A solar foil 0.0025 mm thick cannot be picked up or glued down by itself. This piece stiffens it for handling and stays on it in flight.

- Foil outline, from its centre: parallel sides 11.8 mm apart, ends tapering to rounded tips 24.5 mm apart.
- The lit area, 1 cm² in the middle, must stay uncovered.
- A plus mark, 0.4 mm wide and 9.6 mm long, lies across the foil with its outer edge 6.9 mm from the centre. It must be visible.
- Double-sided tape of the same shape joins piece and foil.
- Neighbouring foils are about 0.3 mm away at the closest point, so nothing may stick out past the foil.
- Setting: a quadcopter of about 14.5 g, in sun and rotor wash.
- Number: 24 per craft, 240 a year.

With 24 on a very light aircraft, the frame's own weight decides its thickness. I use PET film of 0.05 mm. The frame covers about 108 mm², so it weighs 108 × 0.05 × 1.38 = 7.5 mg, or 0.18 g for the set.

The outer edge follows the foil exactly, since neighbours leave no room for more and anything less would leave a loose edge to tear. The window is 14.4 x 10.2 mm. It clears the lit area and shows the plus mark 0.3 mm inside its end. Beside it run rails of about 0.8 mm, and beyond it solid ends about 5 mm long, which are the places to hold and bond the cell.

Laser cutting suits a flat film outline, and the same cutting path serves for the tape.

CAD program (build123d, mm):

```python
"""Cell frame. The support frame, and the double-sided tape under it."""

from build123d import *

CELL_WIDTH, CELL_SHOULDER, CELL_APEX = 11.8, 8.6, 13.7
CELL_TIP_R, CELL_SHOULDER_R = 4.5, 4
CELL_WINDOW = (14.4, 10.2)
FILM = 0.05


def cell_outline():
    half = CELL_WIDTH / 2
    with BuildSketch(mode=Mode.PRIVATE) as outline:
        Polygon((CELL_APEX, 0), (CELL_SHOULDER, half), (-CELL_SHOULDER, half), (-CELL_APEX, 0),
                (-CELL_SHOULDER, -half), (CELL_SHOULDER, -half), align=None)
        fillet(outline.vertices().group_by(Axis.Y)[1], CELL_TIP_R)
        fillet([v for v in outline.vertices() if abs(v.Y) > half - 0.01], CELL_SHOULDER_R)
    return outline.sketch


with BuildPart() as frame:
    extrude(cell_outline(), amount=FILM)
    with BuildSketch():
        Rectangle(*CELL_WINDOW)
    extrude(amount=FILM, mode=Mode.SUBTRACT)

result = frame.part
```
